Design the pivot for one end of a small suspension damper. The damper's eye has a 6 mm bore, is 8 mm wide and 12 mm across, and must swing a few degrees with its middle 16.2 mm from the face of a 6 mm aluminium plate; the damper's body, 24 mm across, has to clear that plate. An M4 thread in the plate marks the pivot's axis. Four dampers share the load when one side of the robot, 330 N, stands on a single wheel, which puts about 100 N on each eye, square to the pivot. Eight are needed a year, for indoor use.

A stepped sleeve on an M4 screw gives both the stand-off and the pivot. The thick part is 10 mm across and 12 mm long. The journal is 5.9 mm across for the 6 mm eye, and 8.4 mm long, so the 8 mm eye keeps 0.4 mm of play when the screw is tight. The eye's middle then lies at 16.2 mm, and the damper's body clears the plate by 4.2 mm.

I turn it from 6061 bar with a 4.2 mm bore. At the journal's root, 100 N at 4.2 mm gives 420 N mm on a section of 15 mm³: 28 MPa.

At the plate the moment is 100 x 16.2 = 1,620 N mm. The foot bears to a radius of 4.5 mm, so the screw must pull with at least 360 N. The journal's end face is only 0.35 mm wide under the head, so the screw is tightened gently and held with threadlocker.

The model, in CadQuery:

```python
"""Short pin."""

import cadquery as cq

LEAD_IN = 0.5
PIN_BORE = 4.2
SHOCK_PIN = 6
SHOCK_POST = 10
PIN_SHORT = 12
PIN_JOURNAL = 8.4

length = PIN_SHORT

pin = (
    cq.Workplane("XY")
    .circle(SHOCK_POST / 2)
    .extrude(length)
    .faces(">Z")
    .workplane()
    .circle((SHOCK_PIN - 0.1) / 2)
    .extrude(PIN_JOURNAL)
    # a lead-in at each end
    .faces("<Z or >Z")
    .edges()
    .chamfer(LEAD_IN)
    .faces(">Z")
    .workplane()
    .hole(PIN_BORE)
)

result = pin
```
